Each motor pod of our drone has a position lamp inside its sealed housing. The light must get out through the nose, and dust must not get in.

Datum: the motor's axis, with z = 0 on the housing's underside and x pointing outward. The housing has an upright flat face at x = 37. A window in it, 20 mm wide, runs from z = 0 up to z = 6 through a 4 mm wall. Above z = 6 the nose overhangs, with a round edge about 46 mm from the axis. A flat rubber gasket closes the underside up to x = 37, so whatever fills the window must be flush at z = 0.

There is no load beyond knocks in handling. It sees sun and 0 to 40 °C. 400 a year.

The piece has to be a window, a plug and part of the pod's nose at once. Clear resin, printed, gives all three in one solid without a mould. Such resin yellows in the sun, which would dim and tint the lamp, so the outer face gets a clear UV-blocking lacquer.

A tongue 19.6 mm wide and 4 mm long fills the window, with 0.2 mm of play on each side. Its underside must be flush with the housing, so that the gasket seals across it. Tongue and body are 5.8 mm high. The window's full height, 6 mm, would leave no room for glue under the overhang: either the joint along the top would stay dry and let dust in, or the glue would push the lens out below the housing. The gap of 0.2 mm is the same as at the sides, so that a print 0.1 mm too high still leaves room. The top face is glued as well, and while the glue sets the pod stays upright, with a flat bar held across the underside to carry the lens flush.

Outside, the body widens to 36 mm. That gives a shoulder 8 mm wide on each side of the window, which covers the joint and offers a face for adhesive. The shoulder stands 0.1 mm off the housing to leave room for the glue.

The outer face follows a 44.5 mm radius, just over 1 mm inside the overhanging nose, so the metal takes a knock from the front first. A 2 mm bevel removes the sharp lower edge.

CAD program (CadQuery, mm):

```python
"""Lamp lens; its outer face gets a clear UV-blocking lacquer."""

import math

import cadquery as cq

POD_Z = (-9, 10)
NOSE_R = 46
NOSE_Z = -3
CHIN_X = 37
LENS_W = 28
PRINT_PLAY = 0.4

lens_r = NOSE_R - 1.5
back_x = CHIN_X + 0.1
half_w = (LENS_W + 8) / 2
tab_half_w = (LENS_W - 8 - PRINT_PLAY) / 2
corner_x = math.sqrt(lens_r**2 - half_w**2)

result = (
    cq.Workplane("XY")
    .moveTo(back_x, -half_w)
    .lineTo(corner_x, -half_w)
    .threePointArc((lens_r, 0), (corner_x, half_w))
    .lineTo(back_x, half_w)
    .lineTo(back_x, tab_half_w)
    .lineTo(back_x - 4, tab_half_w)
    .lineTo(back_x - 4, -tab_half_w)
    .lineTo(back_x, -tab_half_w)
    .close()
    .extrude(NOSE_Z - POD_Z[0] - PRINT_PLAY / 2)  # leaves room for glue under the overhang
    .faces("<Z")
    .edges("%CIRCLE")
    .chamfer(2)
)
```
